- Holds the sensors and the cover at one end of a robot's base; the same design serves both ends. x runs across, y outward from the base's middle, z up from the floor.
- It stands on a steel plate: top at z = 45, |x| up to 70, ending at y = 230, with a window inside |x| = 38.
- Two M18 ultrasonic barrels look along y from x = ±78, y = 204, z = 104.
- Two M12 floor sensors sit at x = ±149, y = 207, z = 108, aimed 30 degrees outward and 35 down.
- In the middle, a camera or a beacon receiver: back face at y = 204, two M3 threads 45 apart at z = 104.
- The cover's end wall, which leans 3 degrees inward toward its top, is held at x = ±59, z = 60, where its inner face is at y = 233, with 36 N at each point.
- Castor arms swing up to z = 87 outside |x| = 90.
- 120 a year, indoors.

Seven mounting places, two of them skewed, would take several folded brackets and their tolerances. Printed in PA12, the bridge holds all of them in one piece without a tool.

A 5 mm wall, 32 mm high, spans the sensors; a lip along its top, turned 10 mm inward, stiffens it. Its underside at z = 90 clears the castor arms by 3 mm. At each end the wall blends into a 24 mm pad, square to its floor sensor's aim. The barrels pass through 18.5 and 12.5 mm holes and are clamped by their own nuts.

Two legs, 16 mm wide at x = ±59, stand on the solid strips beside the plate's window. Each has a 5 mm foot with two M4 screws, 32 mm apart. The foot runs out to the cover and rises there as a 13 mm deep boss with a hole for a brass M4 insert, so the cover's load goes straight into the plate and not through the sensor wall.

The model, in FreeCAD:

```python
"""Sensor bridge. Stands on a tongue of the chassis and reaches over both castors. It carries two sonars, two cliff sensors, and the base camera or the beacon receiver."""

import math
import FreeCAD as App
import Part
from FreeCAD import Vector

CLEAR = {3: 3.4, 4: 4.5, 5: 5.5, 6: 6.6}  # clearance holes, ISO 273 medium
INSERT_LENGTH = {3: 5, 4: 6}  # brass heat-set inserts, in holes of d + 1


def sin(degrees):
    return math.sin(math.radians(degrees))


def cos(degrees):
    return math.cos(math.radians(degrees))


def tan(degrees):
    return math.tan(math.radians(degrees))


def both_sides(*points):
    """Each point and its mirror image in x."""
    return [(side * x, *rest) for x, *rest in points for side in (-1, 1)]


DEPTH_CAMERA_PITCH = 45
BASE = (410, 476)
BASE_CORNER = 90
CHASSIS_Z = 45
SENSOR_FACE, SENSOR_WALL, SENSOR_Z, SENSOR_HALF, SENSOR_SPAN = 204, 5, 104, 104, (90, 122)
SENSOR_LEG_X, SENSOR_LEG_W, SENSOR_FOOT, SENSOR_SCREWS = 59, 16, 172, (180, 212)
SONAR_X, SONAR_D = 78, 18  # the sonars look straight along the way
CLIFF_D, CLIFF_REACH, CLIFF_Z, CLIFF_TOE, CLIFF_DIP, CLIFF_SEAT = 12, 68, 108, 30, 35, 24
COVER_RIM = 26
COVER_DRAFT = 3
COVER_WALL = 2.9
COVER_SCREW_Z = 60
COVER_BOSS = (13, 69)
FOOT_T = 5


def cut_holes(shape, places, diameter, depth):
    """Flat-bottomed holes that run into the work along each place's -z."""
    for place in places:
        hole = Part.makeCylinder(diameter / 2, depth, Vector(0, 0, -depth))
        shape = shape.cut(hole.transformed(place.toMatrix()))
    return shape


def cut_insert_holes(shape, places, size, spare=1.5):
    return cut_holes(shape, places, size + 1, INSERT_LENGTH[size] + spare)


def facing(direction, *points):
    """A place at each point, with its z along the direction."""
    turn = App.Rotation(Vector(0, 0, 1), Vector(*direction))
    return [App.Placement(Vector(*point), turn) for point in points]


def level(points, z, up=1):
    """A place at each (x, y) on a level, with its z up or down."""
    turn = App.Rotation(Vector(1, 0, 0), 0 if up > 0 else 180)
    return [App.Placement(Vector(x, y, z), turn) for x, y in points]


def cover_wall(half, z, inset=0.0):
    """How far the cover's side or end stands out at a height, given how far it does at the rim."""
    return half - (z - COVER_RIM) * tan(COVER_DRAFT) - inset / cos(COVER_DRAFT)


END_SEATS = facing((0, cos(COVER_DRAFT), sin(COVER_DRAFT)), *both_sides((SENSOR_LEG_X, cover_wall(BASE[1] / 2, COVER_SCREW_Z, COVER_WALL), COVER_SCREW_Z)))
SENSOR_FEET = both_sides(*[(SENSOR_LEG_X, y) for y in SENSOR_SCREWS])


def cliff_seat(side):
    """Its z looks out of the corner and down."""
    out, across = Vector(side * sin(CLIFF_TOE), cos(CLIFF_TOE), 0), Vector(cos(CLIFF_TOE), -side * sin(CLIFF_TOE), 0)
    corner = Vector(side * (BASE[0] / 2 - BASE_CORNER), BASE[1] / 2 - BASE_CORNER, CLIFF_Z)
    normal = out * cos(CLIFF_DIP) - Vector(0, 0, sin(CLIFF_DIP))
    return App.Placement(corner + out * CLIFF_REACH, App.Rotation(across, normal.cross(across), normal, "ZXY"))


def bridge_seats(*across):
    return [App.Placement(Vector(x, SENSOR_FACE, SENSOR_Z), App.Rotation(Vector(1, 0, 0), -90)) for x in across]


CLIFF_SEATS, SONAR_SEATS, MIDDLE_SEAT = [cliff_seat(side) for side in (-1, 1)], bridge_seats(-SONAR_X, SONAR_X), bridge_seats(0)[0]
MIDDLE_SCREWS = [MIDDLE_SEAT * at for at in level(both_sides((DEPTH_CAMERA_PITCH / 2, 0)), -SENSOR_WALL, -1)]


def cover_boss(half, toe):
    """The side of a foot and of the boss on it, against which the cover is screwed."""
    (deep, top), foot = COVER_BOSS, CHASSIS_Z + FOOT_T
    wall = lambda z: cover_wall(half, z, COVER_WALL)
    return [(toe, CHASSIS_Z), (wall(CHASSIS_Z), CHASSIS_Z), (wall(top), top), (wall(top) - deep, top), (wall(top) - deep, foot), (toe, foot)]


def polygon(points):
    """A closed wire through the points."""
    return Part.makePolygon(points + points[:1])


def slab(points, x, half):
    """A (y, z) profile, extruded half to each side of x."""
    profile = Part.Face(polygon([Vector(x - half, y, z) for y, z in points]))
    return profile.extrude(Vector(2 * half, 0, 0))


(low, high), back = SENSOR_SPAN, SENSOR_FACE - SENSOR_WALL
bridge = slab([(back, low), (SENSOR_FACE, low), (SENSOR_FACE, high), (back - 10, high), (back - 10, high - 3), (back, high - 3)], 0, SENSOR_HALF)
for side, seat in zip((-1, 1), CLIFF_SEATS):
    boss = slab(cover_boss(BASE[1] / 2, SENSOR_FOOT), side * SENSOR_LEG_X, SENSOR_LEG_W / 2)
    leg = slab([(back - 10, CHASSIS_Z), (SENSOR_FACE, CHASSIS_Z), (SENSOR_FACE, low + 1), (back - 3, low + 1)], side * SENSOR_LEG_X, SENSOR_LEG_W / 2)

    plate = Part.makeBox(CLIFF_SEAT, CLIFF_SEAT, SENSOR_WALL, Vector(-CLIFF_SEAT / 2, -CLIFF_SEAT / 2, -SENSOR_WALL))
    outer = [e for e in plate.Edges
             if abs(e.CenterOfMass.x - side * CLIFF_SEAT / 2) < 1e-4 and abs(e.CenterOfMass.z + SENSOR_WALL / 2) < 1e-4]
    plate = plate.makeFillet(CLIFF_SEAT / 2 - 1, outer).transformed(seat.toMatrix())

    root = [Vector(side * SENSOR_HALF, y, z) for y, z in ((SENSOR_FACE, low + 4), (SENSOR_FACE, high), (back, high), (back, low + 4))]
    tip = [seat.multVec(Vector(-side * CLIFF_SEAT / 2, y * CLIFF_SEAT / 2, z)) for y, z in ((1, 0), (-1, 0), (-1, -SENSOR_WALL), (1, -SENSOR_WALL))]
    arm = Part.makeLoft([polygon(root), polygon(tip)], True, True)

    for piece in (boss, leg, plate, arm):
        bridge = bridge.fuse(piece).removeSplitter()

bridge = cut_holes(bridge, SONAR_SEATS, SONAR_D + 0.5, SENSOR_WALL)
bridge = cut_holes(bridge, CLIFF_SEATS, CLIFF_D + 0.5, SENSOR_WALL)
bridge = cut_holes(bridge, MIDDLE_SCREWS, CLEAR[3], SENSOR_WALL)
bridge = cut_holes(bridge, level(SENSOR_FEET, CHASSIS_Z + FOOT_T), CLEAR[4], FOOT_T)
bridge = cut_insert_holes(bridge, END_SEATS, 4, 3)

result = bridge
Part.show(result)
```
